Two screw clamps in an earth terminal need a common conductor that also leads to the terminal's brass post. Measure from the middle of the post's top.
- Post: 6 mm wide and 6.4 mm long, the long side toward the clamps. An M3 screw runs down its axis and holds the conductor on it.
- Clamps: centred 7.5 mm to each side, each 8 mm long. The conductor passes through their windows, 6 mm wide and 8 mm high, and 4 mm of that height must stay free below it for the wire.
- An M4 screw presses on the conductor's top in each clamp. Allow for 50 N of push from a screwdriver.
- Wire: 6 mm² copper in a ferrule.
- End walls of the case: 21.3 mm from the middle at the conductor's height. Above and below it, walls 11.75 mm from the middle keep the clamps in place.
- Some condensation; air up to about 60 °C.
- 2,000 pieces a year.

A flat strip of copper, 23 × 5.6 × 2 mm, links both clamps and the post. Copper carries the earth current with little loss, and tin keeps the joints from corroding. At 2,000 a year it is laser cut from strip and needs no die.

The width leaves 0.2 mm on each side in the clamps' windows. The length ends flush with their outer faces, so each wire is pressed along the clamp's full 8 mm.

Between clamp and post the section is 5.6 × 2 = 11.2 mm², nearly twice the wire's 6 mm². The 3.4 mm screw hole lies wholly over the post, where the current can already pass down into the brass.

The thickness also takes the screwdriver's push, which acts 4.3 mm beyond the post's edge: 50 × 4.3 / (5.6 × 2² / 6) = 58 MPa. With 2 mm of copper and 4 mm for the wire, 2 mm of the window's height is spare.

The model, in build123d:

```python
"""Earth bridge."""

from build123d import *

CLEAR = {3: 3.4, 4: 4.5, 5: 5.5, 6: 6.6, 8: 9}  # clearance holes
CONTACT_W = 5.6
CAGE = (10, 8, 14)
EARTH_SCREW_Y = 7.5
EARTH_BRIDGE_T = 2
ON = (Align.CENTER, Align.CENTER, Align.MIN)


def slab(wide, high, thick, corner=0):
    with BuildPart() as part:
        Box(wide, high, thick, align=ON)
        if corner:
            fillet(part.edges().filter_by(Axis.Z), corner)
    return part.part


with BuildPart() as bridge:
    add(slab(CONTACT_W, 2 * EARTH_SCREW_Y + CAGE[1], EARTH_BRIDGE_T, corner=1))
    Hole(CLEAR[3] / 2)

result = bridge.part
```
